Six of these spread the fingers of an O-ring gripper; 150 a year. Measure from the gripper's axis and the underside of its head. Each slides outward by up to 6 mm in a T-slot: 5.08 mm wide, with a groove 8.5 mm wide from 6 to 11 mm up. The narrow slot is open downward beyond a radius of 8.5 mm. A greased brass piston with a 45° cone comes down the axis and pushes each jaw with 47 N; at rest its surface is at radius 7.5 mm, 22 mm up. A return spring, 4 mm across, presses inward 14 mm up, from radius 22.9 mm to 9.5 mm, and must not buckle. A stop ring above the head, from 17 to 23 mm up, limits the stroke at the jaw's outer side. The finger seats 4.5 mm below the head, on an M3 screw at radius 17 mm.

Drive, guide and finger seat lie at three heights, so the jaw is an upright web 5 mm thick with a foot 8 mm wide across it. It is milled from stainless bar, with both flanks of web and foot cut in one set-up so that they stay parallel.

At the inner end a lug rises to 22 mm, with a 45° bevel that rests on the piston's cone. The lug's outer side, at radius 9.5 mm, does two jobs: the spring presses on it, and its top meets the stop ring. A 2.48 mm hole through the lug takes a pressed dowel of 2.5 mm, which runs inside the spring and keeps it straight.

The foot has 0.04 mm of play above and below. Wedge and foot share the cone's grease, as dry surfaces would lock. Beyond radius 8.5 mm the web goes down through the slot to the finger's seat, with an M3 thread 8.5 mm deep.

The model, in FreeCAD:

```python
"""Jaw. Origin on the gripper's axis, 66 mm above the underside of the head; x points outward.

Its wedge and its foot run in MoS2 grease: dry, they would lock. A dowel in the lug guides its spring."""

import FreeCAD as App
import Part
from FreeCAD import Vector

PITCH = {3: 0.5, 4: 0.7, 5: 0.8, 6: 1, 8: 1.25}
TAP_DRILL = {3: 2.5, 4: 3.3, 5: 4.2, 6: 5, 8: 6.8}
JAW_BORE = 25
JAW_W, JAW_FOOT_W, JAW_TOP, JAW_FOOT, JAW_FACE, JAW_LUG, JAW_SCREW_R = 5, 8, -55, -60, -70.5, 9.5, 17
JAW_SPRING_Z = -52
PIN_SEAT = 2.48
EAST = Vector(1, 0, 0)
UP = Vector(0, 0, 1)


def hole(at, way, d, depth):
    return Part.makeCylinder(d / 2, depth, Vector(*at), way)


def blind_thread(at, way, d, depth):
    return hole(at, way, d, depth).fuse(hole(at, way, TAP_DRILL[d], depth + 2 * PITCH[d]))


def both_flanks(half):
    """An outline that is mirrored about the x axis."""
    return half + [(x, -y) for x, y in reversed(half)]


def prism(points, way):
    return Part.Face(Part.makePolygon(points + points[:1])).extrude(way)


JAW_PISTON_R = JAW_BORE / 2 - 0.04
CONE_TOP = -39
JAW_INNER, JAW_WING, JAW_OUTER, LUG_TOP = 4.6, 8.6, 24.5, -44
JAW_BEVEL = JAW_PISTON_R + LUG_TOP - CONE_TOP - JAW_INNER

inner, outer = JAW_INNER, JAW_OUTER
profile = [(inner, JAW_FOOT + 0.04), (8.5, JAW_FOOT + 0.04), (8.5, JAW_FACE), (outer, JAW_FACE), (outer, JAW_TOP - 0.04), (JAW_LUG, JAW_TOP - 0.04), (JAW_LUG, LUG_TOP),
           (inner + JAW_BEVEL, LUG_TOP), (inner, LUG_TOP - JAW_BEVEL)]
jaw = prism([Vector(x, -JAW_W / 2, z) for x, z in profile], Vector(0, JAW_W, 0))

flanks = both_flanks([(outer, JAW_FOOT_W / 2), (JAW_WING, JAW_FOOT_W / 2), (JAW_WING - 4, JAW_W / 2)])
foot = prism([Vector(x, y, JAW_FOOT + 0.04) for x, y in flanks], Vector(0, 0, JAW_TOP - JAW_FOOT - 0.08))
jaw = jaw.fuse(foot).removeSplitter()

jaw = jaw.cut(blind_thread((JAW_SCREW_R, 0, JAW_FACE), UP, 3, 8.5))
jaw = jaw.cut(hole((inner, 0, JAW_SPRING_Z), EAST, PIN_SEAT, JAW_LUG - inner))

result = jaw
Part.show(result)
```
